In a servo motor's stator, this sheet closes the magnetic path behind twelve teeth and sits in a 75 H7 aluminium bore that can pass 100 °C. From the axis, the teeth are 5.8 mm wide and end at 34.5 mm, at 15 degrees and every 30, and the flat backs of the coils' bobbins reach 33.75 mm; a 3 mm pin stands in the bore's underside, 9.7 mm beside the vertical centre line, with its tip 35 mm below the axis. Epoxy, cast round the stator once it is in place, bonds it to the bore and fills the room left round the pin. Peak torque is 7.17 N m, and 76 sheets make each 38 mm stack, so 1,520,000 are needed a year.

The sheet is a ring of 0.5 mm M400-50A, stamped in a progressive die. Its 75.09 mm outside gives a 0.09 mm shrink fit that centres the stack. Hot aluminium lets go of that fit, so a groove 3.1 mm wide takes the pin, which then carries the torque together with the epoxy.

Twelve notches, 5.76 mm wide with floors at 34.48 mm, grip the teeth by 0.02 mm a face. Between them the inside is flat and square to each tooth at 33.8 mm, so a bobbin's flat back lies against it with 0.05 mm of play. The pin's groove leaves 1.4 mm behind one tooth. Elsewhere the ring is thinnest at the slot corners, at 2.6 mm, close to the half tooth of flux that it carries.

Six half-sheared pegs at 36 mm radius lock the sheets together. They lie behind every second tooth, which keeps them away from the pin's groove.

CAD program (CadQuery, mm):

```python
"""Yoke lamination."""

import math
import cadquery as cq

FRAME = 80
STATOR_SEAT = 75
TEETH = 12
LAMINATION_T = 0.5
INTERLOCK_D, INTERLOCK_H, INTERLOCK_GRIP = 1, 0.25, 0.02
STATOR_D = STATOR_SEAT + 0.09
TOOTH_W = 5.8
TOOTH_ROOT = 33.8
TOOTH_END = 34.5
TOOTH_GRIP = 0.02
PUNCH_R = 0.25
SLOT_BACK_R = 1
HALF_SLOT = 180 / TEETH
YOKE_INTERLOCK_R = 36
KEY_PIN_D = 3
KEY_PIN_L = 5
KEY_PIN_X = 9.7
KEY_PIN_PLAY = 0.1


def spot(radius, angle):
    return radius * math.cos(math.radians(angle)), radius * math.sin(math.radians(angle))


def spots(radius, count, angle=0):
    return [spot(radius, angle + k * 360 / count) for k in range(count)]


def lamination(sheet, interlocks):
    """A sheet with half-sheared pegs under it, which the die presses into the pits of the sheet before."""
    pegs = cq.Workplane("XY").pushPoints(interlocks).circle((INTERLOCK_D + INTERLOCK_GRIP) / 2).extrude(-INTERLOCK_H)
    pits = (
        cq.Workplane("XY", origin=(0, 0, LAMINATION_T))
        .pushPoints(interlocks)
        .circle(INTERLOCK_D / 2)
        .extrude(-INTERLOCK_H)
    )
    return sheet.union(pegs).cut(pits)


COS_SLOT, SIN_SLOT = spot(1, HALF_SLOT)
SLOT_BACK = TOOTH_ROOT / COS_SLOT
YOKE_INTERLOCKS = spots(YOKE_INTERLOCK_R, TEETH // 2, HALF_SLOT)


def at_slot_back(edge):
    return math.hypot(edge.Center().x, edge.Center().y) > SLOT_BACK - 0.1


# A polygon with its corners at the slot backs, and a notch for each tooth end
yoke_inside = (
    cq.Workplane("XY")
    .polygon(TEETH, 2 * SLOT_BACK)
    .extrude(LAMINATION_T)
    .union(
        cq.Workplane("XY")
        .polarArray(TOOTH_ROOT, HALF_SLOT, 360, TEETH)
        .rect(2 * (TOOTH_END - TOOTH_GRIP - TOOTH_ROOT), TOOTH_W - 2 * TOOTH_GRIP)
        .extrude(LAMINATION_T)
    )
)
yoke_inside = yoke_inside.edges("|Z").filter(lambda e: not at_slot_back(e)).fillet(PUNCH_R)
yoke_inside = yoke_inside.edges("|Z").filter(at_slot_back).fillet(SLOT_BACK_R)

key_groove = (
    cq.Workplane("XY")
    .center(KEY_PIN_X, (KEY_PIN_L + KEY_PIN_PLAY) / 2 - FRAME / 2)
    .rect(KEY_PIN_D + KEY_PIN_PLAY, KEY_PIN_L + KEY_PIN_PLAY)
    .extrude(LAMINATION_T)
    .edges("|Z")
    .fillet(PUNCH_R)
)

plan = cq.Workplane("XY").circle(STATOR_D / 2).extrude(LAMINATION_T).cut(yoke_inside).cut(key_groove)

result = lamination(plan, YOKE_INTERLOCKS)
```
